- Drives a small underwater vehicle, ahead and astern alike. Each vehicle has three of this hand: 9,000 a year.
- Needed: 15 N at 4,000 rpm, from a motor that gives 0.09 N m continuously and 0.15 N m at peak.
- Datum: the duct's centre on the shaft axis, z towards the motor's fixed end.
- Duct bore: 63.3 mm at z -8.
- Rotor: a cup 26.4 mm across from z -11 to 7.5, its closed end at z -11. That end has two 3.2 mm holes at radius 8.5 mm, and a 10 mm hub that stands out forward.
- Spinner: 29.8 mm across, presses from the front at z -17 with a 26.45 mm spigot, 2.5 mm deep.
- The fixed pod behind is 30 mm across and starts at z 14.
- Seawater, sand and weed.

Fifteen newtons within a 63 mm bore leads to three blades, 60 mm across, with a pitch of 48 mm: 2π x 19 x tan 22°. I expect 0.086 N m at 4,000 rpm, inside the motor's rating. The blade section is the same from either edge, so astern works like ahead.

Glass-filled PBT is stiff and takes up little water. With 5 N at the very tip, a blade sees 5 x 15 = 75 N mm at the hub. Its section there is about 17 x 2.2 mm, with a modulus near 6.6 mm³, so the stress is about 11 MPa.

Seen along the shaft the blades don't overlap, so the mould opens straight, with a parting that steps along their edges. The roots have 0.6 mm fillets.

The hub is a 30 mm sleeve over the rotor, flush with the pod. A 2 mm web inside it is clamped against the rotor's end. Two moulded dogs enter the rotor's holes and carry the torque: 150 / 17 = 9 N each at peak.

CAD program (build123d, mm):

```python
"""Right-hand propeller."""

import math
from build123d import *

SIDES = (1, -1)  # signs for a blade's two edges and two faces
DRAFT = 1
CORNER_R, ROOT_R = 1, 0.6  # inside corners: between walls, and at the roots of the blades
POD_R = 15
HUB_Z, HUB_WEB, HUB_BORE, HUB_CORNER_R = (-17, 6), (-13, -11), 13.5, 0.8
BLADE = [(11, 15, 35), (19, 19, 22), (25, 20, 17), (29.6, 11, 14.5)]  # radius, chord, pitch angle: 60 across, pitch 48; 15 N for 0.086 N m at 4000 rpm
BLADE_Z, BLADE_THICK, BLADES = -8, 2.2, 3
DOG_R = 8.5
ROTOR_HUB_R = 5


def sin(a):
    return math.sin(math.radians(a))


def cos(a):
    return math.cos(math.radians(a))


def tan(a):
    return math.tan(math.radians(a))


def ring(r, count, start=0):
    return [(r * cos(start + 360 * k / count), r * sin(start + 360 * k / count)) for k in range(count)]


def outline(points, plane=Plane.XY):
    """A closed sketch through points; a third number is the radius of the arc that ends there (positive: clockwise)."""
    with BuildSketch(plane, mode=Mode.PRIVATE) as sketch:
        with BuildLine():
            for a, b in zip(points, [*points[1:], points[0]]):
                RadiusArc(a[:2], b[:2], b[2]) if len(b) > 2 else Line(a[:2], b)
        make_face()
    return sketch.sketch


def turned(profile):
    """A profile of (radius, z), revolved about Z."""
    with BuildPart(mode=Mode.PRIVATE) as body:
        revolve(outline(profile, Plane.XZ), Axis.Z)
    return body.part


def post(at, tip, root, d, draft=DRAFT):
    """A drafted boss or core pin along Z, d across at its tip."""
    return Solid.make_cone(d / 2, d / 2 + abs(root - tip) * tan(draft), abs(root - tip), Plane((*at, tip), z_dir=(0, 0, root - tip)))


def rod(at, z0, z1, d):
    return Solid.make_cylinder(d / 2, abs(z1 - z0), Plane((*at, min(z0, z1))))


def inside_corners(body, longer=0):
    """The edges along which two faces meet in a sharp hollow."""
    normals, corners = {}, ShapeList()
    for face in body.faces():
        for edge in face.edges().filter_by(lambda edge: edge.length > longer):
            normal = face.normal_at(edge @ 0.5)
            if normals.setdefault(edge, normal).cross(normal).dot(edge % 0.5) > 0.5:
                corners.append(edge)
    return corners


def blunt(core, radius=CORNER_R, end=-1):
    """A pocket along Z with the edges of its upper (-1) or lower (0) end rounded."""
    return core.fillet(radius, core.faces().sort_by(Axis.Z)[end].edges())


def blade_plane(radius, angle, hand):
    return Plane((radius, 0, BLADE_Z), x_dir=(0, cos(angle), hand * sin(angle)), z_dir=(1, 0, 0))


def under_blade(hand, beyond):
    """The room between a blade's chords and the end of the hub."""
    wires = []
    for radius, chord, angle in [*BLADE, (BLADE[-1][0] + 2, *BLADE[-1][1:])]:
        ends = [blade_plane(radius, angle, hand).from_local_coords((s * (chord / 2 + beyond), 0)) for s in SIDES]
        wires.append(Wire.make_polygon([*ends, *[Vector(p.X, p.Y + math.copysign((p.Z - HUB_Z[0]) * tan(4), p.Y), HUB_Z[0] - 1) for p in ends[::-1]]]))
    return Solid.make_loft(wires, ruled=True)


hand = 1

with BuildPart(mode=Mode.PRIVATE) as blade:
    for radius, chord, angle in BLADE:
        with BuildSketch(blade_plane(radius, angle, hand)):
            Polygon(*[(way * u * chord / 2, way * v * BLADE_THICK / 2) for way in SIDES for u, v in ((1, 0), (0.9, 0.58), (0, 1), (-0.9, 0.58))], align=None)
    loft(ruled=True)
with BuildPart() as prop:
    add(turned([(0, HUB_Z[0]), (POD_R, HUB_Z[0]), (POD_R - 0.35, HUB_Z[1]), (0, HUB_Z[1])]))
    with PolarLocations(0, BLADES):
        add(blade.part)
        add(under_blade(hand, -0.12) & post((0, 0), HUB_Z[0], 0, 2 * POD_R + 0.3))  # root, drafted the other way
    fillet(inside_corners(prop.part, 4).filter_by(lambda edge: abs((edge % 0.5).Z) < 0.8), ROOT_R)  # along both faces of each blade
    add([blunt(post((0, 0), HUB_WEB[1], HUB_Z[1] + 1, 2 * HUB_BORE - 0.4), HUB_CORNER_R, 0), blunt(post((0, 0), HUB_WEB[0], HUB_Z[0] - 1, 2 * HUB_BORE - 0.4), HUB_CORNER_R),
         rod((0, 0), HUB_WEB[0], HUB_WEB[1], 2 * ROTOR_HUB_R + 0.2)], mode=Mode.SUBTRACT)
    add([post(at, HUB_WEB[1] + 1.8, HUB_WEB[1], 2.8) for at in ring(DOG_R, 2)])  # dogs that the rotor drives

result = prop.part
```
